The customer's dial bolts to this part, the visible output of an indexing drive. Heights are from its underside.
- Dial: pilot bore 80; eight M8 on 100, screws entering up to 11 mm.
- Below is a rotating carrier, its top at -0.3 mm, with eight tapped M6 and two 6 mm dowels on a 64 mm circle. The dowels reach up to 9.7 mm. The table must come off again without prising.
- A bearing ring, 80 bore, has its top at 4 mm and must be clamped by the table.
- A fixed seal for a 90 mm neck, lying between 6.3 and 14.3, must run on the table. Its holder also ends at 14.3.
- A fixed 35 mm tube comes up through the middle, reaching 40, with a 35 x 47 x 7 seal at the top.
- Loads: 100 N m, 3,000 N down, 1,500 N sideways.

From below, the shape follows its neighbours. A 4 mm spigot enters the bearing ring, and the step to 90 mm presses on it. The neck carries the seal, so it is induction hardened and ground, with a lead-in for the lip. The flange starts at 15 mm, 0.7 mm above the seal's holder.

The flange is 120 mm across and 19 mm thick. The M8 threads are 12 mm deep and blind, leaving 4.5 mm under the drill, so nothing drips through to the seal. An 80 mm pilot stands 3 mm above the face.

The spigot has play, so the two dowels locate the table. They could carry all the torque: 100/0.064 = 1,560 N each, 55 MPa. An M5 thread above each dowel takes a jacking screw. C45 turns well and hardens at the neck.

The part in CadQuery (millimetres):

```python
"""Table. The dowels locate it. An M5 screw over each of them jacks it off."""

import cadquery as cq

PITCH = {4: 0.7, 5: 0.8, 6: 1, 8: 1.25}  # ISO metric coarse threads
TAP_DRILL = {4: 3.3, 5: 4.2, 6: 5, 8: 6.8}
CLEARANCE = {4: 4.5, 5: 5.5, 6: 6.6, 8: 9}
COUNTERBORE = {4: 8, 5: 10, 6: 11, 8: 15}
REAM_STOCK, REAM_ROOM = 0.2, 1
MOUTH = 0.3  # countersink of a tapped hole, a side
EDGE = 0.5  # chamfer on turned edges
SLIP = 0.04
LEAD_IN, LEAD_DROP = 2, 0.85  # taper where a seal or a press fit starts
STOPS = 8
CROSS_BORE = 80
TUBE_SEAL = (35, 47, 7)
TABLE_SEAL = (90, 110, 8)
DOWEL_D, DOWEL_L = 6, 20
HUB_D = TABLE_SEAL[0]
TABLE_SPIGOT = 4
TABLE_D, TABLE_NECK, TABLE_FACE, TABLE_H, PILOT_D, TABLE_BORE = 120, 15, 34, 37, 80, 37
DIAL_PCD, DIAL_TAP, TABLE_PCD, TABLE_SINK = 100, 12, 64, 16
RING_SCREWS = 8


def drill_depth(size, thread):
    return thread + 2 * PITCH[size]


DOWELS = [(TABLE_PCD / 2, 0), (-TABLE_PCD / 2, 0)]

spigot, hub, rim, pilot, bore, seal = (d / 2 for d in (CROSS_BORE - SLIP, HUB_D, TABLE_D, PILOT_D, TABLE_BORE, TUBE_SEAL[1]))
table = (
    cq.Workplane("XZ")
    .polyline([
        (bore, 0), (spigot - EDGE, 0), (spigot, EDGE), (spigot, TABLE_SPIGOT),
        (hub - LEAD_DROP, TABLE_SPIGOT), (hub, TABLE_SPIGOT + LEAD_IN), (hub, TABLE_NECK),
        (rim - EDGE, TABLE_NECK), (rim, TABLE_NECK + EDGE), (rim, TABLE_FACE - EDGE), (rim - EDGE, TABLE_FACE),
        (pilot, TABLE_FACE), (pilot, TABLE_H - EDGE), (pilot - EDGE, TABLE_H),
        # seat of the seal round the tube; the gap below it, round the tube, is packed with grease
        (seal + EDGE, TABLE_H), (seal, TABLE_H - EDGE), (seal, TABLE_H - TUBE_SEAL[2]), (bore, TABLE_H - TUBE_SEAL[2]),
    ])
    .close()
    .revolve(360, (0, 0, 0), (0, 1, 0))
)

table = (
    table.faces(">Z").workplane()
    .polarArray(TABLE_PCD / 2, 180 / RING_SCREWS, 360, RING_SCREWS)
    .cboreHole(CLEARANCE[6], COUNTERBORE[6], TABLE_SINK)
    .pushPoints(DOWELS)
    .cboreHole(5, CLEARANCE[6], TABLE_SINK)
)

# The dowel holes end where the jacking threads begin; the drill runs on past the reamer.
table = (
    table.faces("<Z").workplane()
    .pushPoints(DOWELS)
    .hole(DOWEL_D, DOWEL_L / 2)
    .pushPoints(DOWELS)
    .hole(DOWEL_D - REAM_STOCK, DOWEL_L / 2 + REAM_ROOM)
)

# Tapped holes for the dial
table = (
    table.faces(">Z").workplane(offset=TABLE_FACE - TABLE_H)
    .polarArray(DIAL_PCD / 2, 0, 360, STOPS)
    .cskHole(8, 8 + 2 * MOUTH, 90, DIAL_TAP)
    .polarArray(DIAL_PCD / 2, 0, 360, STOPS)
    .hole(TAP_DRILL[8], drill_depth(8, DIAL_TAP))
)

result = table
```
